A microphone capsule, 34 mm across, 15 mm thick and 100 g, stands on edge on a rubber bush and needs a support that insulates its 56 V from the housing. Seen from the front with the capsule's centre as datum, the capsule has M2 holes in its rim at 225 and 315 degrees, 3 mm in front of and 3 mm behind its middle plane; the bush's 11 mm hub has its top 23.5 mm below, is 7 mm high, has a 7.5 mm bore with a flat 2.75 mm in front of its axis, and is ringed by a 26 mm lip 0.5 mm lower. A 2 mm retaining disc goes under the hub with a 2.9 × 9.5 tapping screw. Allow for knocks of 20 times the capsule's weight; 4,000 a year.

Insulation, a curved seat and a screwed post in one piece call for injection moulding. PA6-GF30 is stiff and takes a tapping screw.

An arc 2.5 mm thick and 12 mm wide follows the capsule's underside over 110 degrees, with one M2 screw into each half of the capsule. A 4 mm web joins it to the foot. A side knock of 20 N, 20.5 mm above the web, gives 410 / 32 = 13 MPa.

The foot is a 26 mm disc, 2 mm thick at the rim and 2.8 mm at the centre. It rests on the hub and lands on the lip after 0.5 mm, or 2.2 degrees, so the lip is the bump stop.

The post is 8 mm across, 0.5 mm more than the bore, so the rubber grips it; its flat keeps the capsule facing forward. It is as long as the hub. The pilot hole, 2.3 mm wide and 8.5 mm deep, leaves 1 mm beyond the screw's tip.

The part in FreeCAD (millimetres):

```python
"""Saddle. The origin is the capsule's centre; Y points up and Z to the front."""

import math

import FreeCAD as App
import Part
from FreeCAD import Vector

STEP_Z = 37
SPIGOT_H = 13
CAPSULE_D = 34
PLATE_H = 6
SADDLE_T, SADDLE_SPAN, SADDLE_HOLES, WEB_W = 2.5, 110, [(225, 3), (315, -3)], 4
FOOT_T, FOOT_RISE, POST_D, POST_FLAT, PILOT_D, PILOT_H = 2, 0.8, 8, 3, 2.3, 8.5
ISOLATOR_D = 26
ISOLATOR_H = 7
DECK_WALL = 2
DECK_H = 15.4
BOARD_T = 1.6
CLEAR = {1.6: 1.8, 2: 2.4, 2.5: 2.7, 5: 5.5}
HUB_H = 9
NUT_SEAT = 2
DRAFT = 1
HUB_Z = 63
CAPSULE_Z = 167
NUT_Z = HUB_Z + HUB_H
SPIGOT_Z = NUT_Z + NUT_SEAT
BODY_Z = SPIGOT_Z + SPIGOT_H
BOARD_Z = BODY_Z + STEP_Z
DECK_Z = BOARD_Z + BOARD_T
ISOLATOR_Z = DECK_Z + DECK_H - DECK_WALL / 2
FOOT_DROP = CAPSULE_Z - ISOLATOR_Z - ISOLATOR_H / 2  # from the capsule's axis to the saddle's sole


def polar(r, angle):
    """A point at radius r about the capsule's axis."""
    return r * math.cos(math.radians(angle)), r * math.sin(math.radians(angle))


def arc_section(z, inset):
    """The outline of the arc and its web at height z, drawn in by inset."""
    inner, outer = CAPSULE_D / 2 + inset, CAPSULE_D / 2 + SADDLE_T - inset
    under = (inner + outer) / 2
    start, end = 270 - SADDLE_SPAN / 2, 270 + SADDLE_SPAN / 2
    start_x, start_y = polar(under, start)
    end_x, end_y = polar(under, end)
    cap_x, cap_y = polar(SADDLE_T / 2 - inset, end + 90)

    # the web runs into the arc with fillets
    web, web_end, fillet = WEB_W / 2 - inset, FOOT_T / 2 - FOOT_DROP + inset, 0.5 + inset
    fillet_x = web + fillet
    fillet_y = -math.sqrt((outer + fillet) ** 2 - fillet_x**2)
    k = outer / (outer + fillet)
    turn = math.degrees(math.atan2(-fillet_y, -fillet_x))
    mid_x, mid_y = polar(fillet, (180 + turn) / 2)
    mid_x, mid_y = fillet_x + mid_x, fillet_y + mid_y

    def line(*points):
        return Part.LineSegment(*[Vector(x, y, z) for x, y in points]).toShape()

    def arc(*points):
        return Part.Arc(*[Vector(x, y, z) for x, y in points]).toShape()

    return Part.Wire([
        line((-web, web_end), (web, web_end)),
        line((web, web_end), (web, fillet_y)),
        arc((web, fillet_y), (mid_x, mid_y), (k * fillet_x, k * fillet_y)),
        arc((k * fillet_x, k * fillet_y), polar(outer, 300), polar(outer, end)),
        arc(polar(outer, end), (end_x + cap_x, end_y + cap_y), polar(inner, end)),
        arc(polar(inner, end), (0, -inner), polar(inner, start)),
        arc(polar(inner, start), (start_x - cap_x, start_y + cap_y), polar(outer, start)),
        arc(polar(outer, start), polar(outer, 240), (-k * fillet_x, k * fillet_y)),
        arc((-k * fillet_x, k * fillet_y), (-mid_x, mid_y), (-web, fillet_y)),
        line((-web, fillet_y), (-web, web_end)),
    ])


def saddle_blank():
    """The arc carries the capsule, the foot stands on the isolator's hub, and the post's flat looks the way the capsule does."""
    slope = math.tan(math.radians(DRAFT / 2))
    half = Part.makeLoft([arc_section(0, 0), arc_section(PLATE_H, PLATE_H * slope)], True, True)
    arc = half.fuse(half.mirror(Vector(0, 0, 0), Vector(0, 0, 1)))

    foot_profile = Part.makePolygon([
        Vector(0, -FOOT_DROP, 0),
        Vector(ISOLATOR_D / 2, -FOOT_DROP, 0),
        Vector(ISOLATOR_D / 2, FOOT_T - FOOT_DROP, 0),
        Vector(0, FOOT_T + FOOT_RISE - FOOT_DROP, 0),
        Vector(0, -FOOT_DROP, 0),
    ])
    foot = Part.Face(foot_profile).revolve(Vector(0, 0, 0), Vector(0, 1, 0), 360)

    post_end = -FOOT_DROP - ISOLATOR_H
    inset = ISOLATOR_H * slope
    post = Part.makeCone(
        POST_D / 2,
        POST_D / 2 - inset,
        ISOLATOR_H,
        Vector(0, -FOOT_DROP, 0),
        Vector(0, -1, 0),
    )
    # the flat is drafted like the rest of the post
    flat_profile = Part.makePolygon([
        Vector(-POST_D, -FOOT_DROP, POST_FLAT),
        Vector(-POST_D, -FOOT_DROP, POST_D),
        Vector(-POST_D, post_end, POST_D),
        Vector(-POST_D, post_end, POST_FLAT - inset),
        Vector(-POST_D, -FOOT_DROP, POST_FLAT),
    ])
    post = post.cut(Part.Face(flat_profile).extrude(Vector(2 * POST_D, 0, 0)))

    pilot = Part.makeCone(
        PILOT_D / 2 + 0.08,
        PILOT_D / 2,
        PILOT_H,
        Vector(0, post_end, 0),
        Vector(0, 1, 0),
    )
    return arc.fuse(foot).fuse(post).cut(pilot)


saddle = saddle_blank()
for a, z in SADDLE_HOLES:
    saddle = saddle.cut(
        Part.makeCylinder(CLEAR[2] / 2, CAPSULE_D / 2 + 2 * SADDLE_T, Vector(0, 0, z), Vector(*polar(1, a), 0))
    )

result = saddle.removeSplitter()
Part.show(result)
```
